A robot mower's bump bar hangs on two arms, and each arm turns beside one of these parts, which also holds the sensor that watches it. Take the arm's pivot axis as datum: a shoulder screw with an M10 thread enters there, and an M12 × 1 sensor sits 130 mm straight above, facing the arm across a gap of 2 to 3 mm. Two frame tubes run across the machine, both from 50 to 90 mm above the axis; the front one's rear face is 10 mm ahead of it, the rear one's front face 70 mm behind. A hard knock puts 1.5 kN on the pivot, fore or aft. Outdoors; 600 a year.

One flat plate can hold pivot and sensor in the same plane, which keeps the sensor's gap true. I fit it between the two tubes and weld it to both, so a knock is carried as push and pull and does not twist a single tube.

The plate is S235, 10 mm thick. Strength does not decide that: just below the tubes it is 72 mm wide, and 1,500 × 44 / 8,640 gives only 8 MPa. The M10 thread does, as it gets a full diameter of engagement without a nut.

Below the tubes the plate narrows to the pivot. Above them it rises to 145 mm, which leaves 15 mm from the sensor's axis to the top edge. A 40 mm window opens the middle. The outline and window are laser-cut, while both threads are drilled and tapped from the solid.

The part in CadQuery (millimetres):

```python
"""Bumper bracket."""

from math import cos, radians, sin
import cadquery as cq

TUBE = 40
FRAME_FRONT = -700
FRAME_TOP = 365
FRAME_BOTTOM = FRAME_TOP - TUBE
NOSE_TUBE_Y = -560
LUG_T = 10
BUMPER_Y = -650
BUMPER_Z = 275
SENSOR_R = 130
SENSOR_ANGLE = 90


def polar(r, angle):
    return r * cos(radians(angle)), r * sin(radians(angle))


BUMPER_SENSOR = polar(SENSOR_R, SENSOR_ANGLE)

front, rear, low, high = FRAME_FRONT + TUBE - BUMPER_Y, NOSE_TUBE_Y - TUBE / 2 - BUMPER_Y, FRAME_BOTTOM + 4 - BUMPER_Z, FRAME_TOP - 4 - BUMPER_Z
bracket = (
    cq.Workplane("XY")
    .polyline([
        (front, low - 10), (-16, 14), (-16, -16), (12, -16), (rear, low), (rear, high),
        (12, SENSOR_R + 15), (-15, SENSOR_R + 15), (-15, high + 20), (front, high + 12),
    ])
    .close()
    .extrude(LUG_T)
    .edges("|Z and <Y").fillet(14)
    .edges("|Z and >Y").fillet(12)
    .edges(cq.selectors.NearestToPointSelector((-16, 14, LUG_T / 2))).fillet(10)
    .edges(cq.selectors.NearestToPointSelector((-15, high + 20, LUG_T / 2))).fillet(4)
    .faces(">Z").workplane(origin=(0, 0, 0))
    .pushPoints([(0, 0)]).hole(10)  # M10
    .pushPoints([BUMPER_SENSOR]).hole(12)  # M12 x 1
    .pushPoints([(26, 66)]).hole(40)
)

result = bracket
```
